- Sets and holds the preload of two opposed ball bearings on a small gear shaft in a robot's wrist.
- Datum: the motor's mounting face, heights measured into the housing.
- The steel housing has an M30 x 1 internal thread from 3.5 to 11 mm.
- The rear bearing's face lies at 13 mm. Its outer ring spans 22.8 to 28 mm in diameter; nothing may touch the inner ring or the balls.
- A 15 mm shaft turns in the middle at up to 6,000 rpm.
- The motor's pilot fills the bore up to 3 mm and must not be touched, so that the motor can be changed without losing the setting.
- It is set on the bench, from the motor's side, before the motor goes on.
- Axial load: 0.5 kN with preload.
- 60 a year.

Ten millimetres lie between the motor's pilot and the bearing, and the nut must fit between them without touching anything that turns. It is turned from C45 bar, steel in a steel housing, so warmth doesn't change the preload.

The nut runs from 4 to 13 mm, 1 mm clear of the pilot. The M30 x 1 thread takes 5.5 mm of that; the fine pitch moves it 0.1 mm in a tenth of a turn. A nose of 27.5 mm reaches on to the bearing.

The nose's face is relieved 2 mm deep inside 23.5 mm, so it presses on the outer ring alone. On 160 mm², 0.5 kN makes 3 MPa. A 17 mm bore leaves 1 mm round the shaft.

There is no room for a hexagon. Two 3 mm holes, 4 mm deep and 23 mm apart, take a pin spanner, and thread lock keeps the setting.

CAD program (CadQuery, mm):

```python
"""J6 preload nut."""

import cadquery as cq

MOTOR_PILOT = 30
SHAFT_BEARING = (15, 28, 7)
REAR_BEARING_AT = 13
RING_NUT_SPAN = (4, 9.5)
SPANNER_HOLE = (3, 4)


def pair(width, x=0, y=0):
    return [(x - width / 2, y), (x + width / 2, y)]


def turned(profile):
    """Revolves a profile of (diameter, height) about Z."""
    points = [(diameter / 2, height) for diameter, height in profile]
    return cq.Workplane("XZ").polyline(points).close().revolve(360, (0, 0, 0), (0, 1, 0))


def preload_nut_profile():
    (journal, cup, _), thread, (back, front) = SHAFT_BEARING, MOTOR_PILOT, RING_NUT_SPAN
    return [(journal + 2, back), (thread - 1.5, back), (thread, back + 0.75), (thread, front - 0.75), (thread - 1.5, front), (cup - 0.5, front),
            (cup - 0.5, REAR_BEARING_AT), (cup - 4.5, REAR_BEARING_AT), (cup - 4.5, REAR_BEARING_AT - 2), (journal + 2, REAR_BEARING_AT - 2)]


def spanner_holes():
    return pair((SHAFT_BEARING[0] + MOTOR_PILOT + 1) / 2)


def preload_nut():
    """Bears on the rear outer ring alone and stands clear of the motor. It is set on the bench, with thread lock."""
    diameter, depth = SPANNER_HOLE
    holes = (
        cq.Workplane("XY", origin=(0, 0, RING_NUT_SPAN[0]))
        .pushPoints(spanner_holes())
        .circle(diameter / 2)
        .extrude(depth)
    )
    return turned(preload_nut_profile()).cut(holes)


result = preload_nut()
```
